This foot presses on a scored tile, on both sides of the score, until it snaps. Datum: the axis of its two pins; distances sideways are from the mid-plane.
- Each 8 mm pin passes through a 6 mm steel plate lying 22 to 28 mm out, with a retaining clip up to 29.1 mm. The foot should hold the pins on both sides of the plates.
- The handle's head fills the middle 32 mm between the pins; springs start 35.9 mm out.
- The pins circle a shaft at 20 mm radius, from 28 degrees above its level to 56 below. The shaft's bosses are 23 mm across, the springs round it 30.2 mm, and the foot always hangs plumb. With the foot up, the head reaches 28 mm below the pins and the plates 24.4 mm.
- Its 3 mm pads included, the sole must hang 51 to 62 mm below the pins.
- The pads' pegs need 4 mm holes, 34 and 76 mm out.
- Peak force 11.8 kN, borne about 80 mm out.
- Yearly need: 8,000.

The peak force bends the foot like a beam: 5,900 N at each tip, 55 mm outside its pin, makes 325 N·m across the middle. The bridge there is about 24 mm deep and 28 mm wide, pocketed from both faces to an I-section with 6 mm flanges. It works at about 140 MPa, against 160 for A380's yield; I estimate that it passes yield locally at the very peak.

Die casting gives forks, pockets and wings in one piece; only the pin and pad holes are drilled. Two ears per side straddle each plate, so each pin is in double shear.

With the foot up, the shaft's boss comes within 6.2 mm of the pins' vertical. The ears are therefore necked to 5.3 mm each side of it.

The sole spans 83 mm each way and slopes 1.5 degrees down to its tips. They land first, far from the score, where they bend the tile most. The wings thin from 28 to 16 mm toward the tips.

The part in FreeCAD (millimetres):

```python
"""Breaker foot."""

from math import radians, sin, tan

import FreeCAD as App
import Part
from FreeCAD import Vector

WAIST_Y = 16
PLATE_Y = 22
PLATE_T = 6
PIN_PLAY = 0.15
CRANK_PIN_D = 8
SOLE_Z = -55.5
WING_Y = (9, 83)
FOOT_T = 28
TIP_T = 16
PAD_PEGS = (34, 76)
VEE = 1.5  # the soles slope down to their tips, which land first and bend the tile at its score
FORK_Y, FORK_FLOOR, BRIDGE_TOP = (WAIST_Y + 0.3, PLATE_Y - 0.3, PLATE_Y + PLATE_T + 1.3, 35.3), -26, -29.5  # its forks hold the pins on both sides of the steel plates

ORIGIN = Vector(0, 0, 0)
X, Y, Z = Vector(1, 0, 0), Vector(0, 1, 0), Vector(0, 0, 1)


def mirrored(half):
    return half + [(-a, *rest) for a, *rest in reversed(half) if a]


def outline(points, radius=0):
    """A closed polygon wire; a third number is that corner's own radius."""
    corners = []
    for i, p in enumerate(points):
        r = p[2] if len(p) > 2 else radius
        at = Vector(p[0], p[1], 0)
        before, after = points[i - 1], points[(i + 1) % len(points)]
        back = (Vector(before[0], before[1], 0) - at).normalize()
        ahead = (Vector(after[0], after[1], 0) - at).normalize()
        half_angle = back.getAngle(ahead) / 2
        run = r / tan(half_angle)
        middle = at + (back + ahead).normalize() * (r / sin(half_angle) - r)
        corners.append((r, at + back * run, middle, at + ahead * run))

    edges = []
    for (r, start, middle, end), following in zip(corners, corners[1:] + corners[:1]):
        if r:
            edges.append(Part.Arc(start, middle, end).toShape())
        edges.append(Part.LineSegment(end, following[1]).toShape())
    return Part.Wire(edges)


def drafted(wire, height, taper, x=0):
    """Raises a YZ outline from x by height, narrowing on the way."""
    end = wire.makeOffset2D(-abs(height) * tan(radians(taper)), 2).Wires[0]
    sections = [
        section.translated(Vector(0, 0, level)).rotated(ORIGIN, Vector(1, 1, 1), 120)
        for section, level in ((wire, x), (end, x + height))
    ]
    return Part.makeLoft(sections, True, True)


def sole(y):
    return SOLE_Z + (WING_Y[1] - y) * tan(radians(VEE))


def foot_half_t(y):
    """The wings narrow from the forks to their tips."""
    return (FOOT_T - (FOOT_T - TIP_T) * max(y - FORK_Y[3], 0) / (WING_Y[1] - FORK_Y[3])) / 2


PADS = [
    App.Placement(Vector(0, 0, sole(0)), App.Rotation(Z, turn) * App.Rotation(X, -VEE))
    for turn in (180, 0)
]


def foot_casting():
    (a, b, c, d), tip = FORK_Y, WING_Y[1]
    profile = outline(mirrored([
        (0, sole(0)), (tip, SOLE_Z, 1.5), (tip, SOLE_Z + 7, 3), (70, SOLE_Z + 11.5, 20),
        (d, -19, 6), (d, 10), (c, 10), (c, FORK_FLOOR, 3), (b, FORK_FLOOR, 3), (b, 10), (a, 10), (a, BRIDGE_TOP, 6),
    ]))
    foot = drafted(profile, FOOT_T / 2, 1.5)
    foot = foot.fuse(foot.mirror(ORIGIN, X))

    # the ears are necked to pass the main shaft's bosses
    ears = outline(mirrored([
        (FOOT_T / 2, SOLE_Z - 1), (FOOT_T / 2, -26.5, 3), (5.3, -19.5, 6),
        (5.3, -6, 6), (7.4, -2.5, 4), (7.4, 7.4, 7.3),
    ]))
    ears = Part.Face(ears).extrude(Vector(0, 0, 2 * (tip + 1)))
    ears.Placement = App.Placement(Vector(0, tip + 1, 0), App.Rotation(X, 90))
    foot = foot.common(ears)

    for points in (
        [(36, sole(36) + 6), (72, sole(72) + 4.2, 1.3), (72, sole(72) + 7, 1.3), (64, sole(64) + 9, 6), (36, -25)],
        [(19, sole(19) + 6), (32.5, sole(32.5) + 6), (32.5, -31), (19, -32.5)],
        [(1.7, sole(0) + 6), (15.5, sole(15.5) + 6), (15.5, -34.8), (1.7, BRIDGE_TOP - 6)],
    ):
        pocket = drafted(outline(points, 1.6), -(FOOT_T / 2 - 2), 2, x=FOOT_T / 2)
        floor = min(pocket.Faces, key=lambda face: face.CenterOfMass.x)
        pocket = pocket.makeFillet(0.8, floor.Edges)
        pocket = pocket.fuse(pocket.mirror(ORIGIN, Y))
        foot = foot.cut(pocket.fuse(pocket.mirror(ORIGIN, X)))

    plan = outline(mirrored([(foot_half_t(abs(y)), y) for y in (-tip - 1, -d, d, tip + 1)]))
    plan = Part.Face(plan.translated(Vector(0, 0, SOLE_Z - 1)))
    return foot.common(plan.extrude(Vector(0, 0, 2 * (-SOLE_Z + 1))))


def drill(d, depth):
    """A drill with its point, going up from the origin."""
    point = Part.makeCone(d / 2, 0, 0.3 * d, Vector(0, 0, depth))
    return Part.makeCylinder(d / 2, depth).fuse(point)


piece = foot_casting().cut(
    Part.makeCylinder((CRANK_PIN_D + PIN_PLAY) / 2, 80, Vector(0, -40, 0), Y)
)
peg_hole = drill(4, 5.5)
for y in PAD_PEGS:
    for pad in PADS:
        hole = peg_hole.copy()
        hole.Placement = pad * App.Placement(Vector(0, y, -1), App.Rotation())
        piece = piece.cut(hole)

result = piece.removeSplitter()
Part.show(result)
```
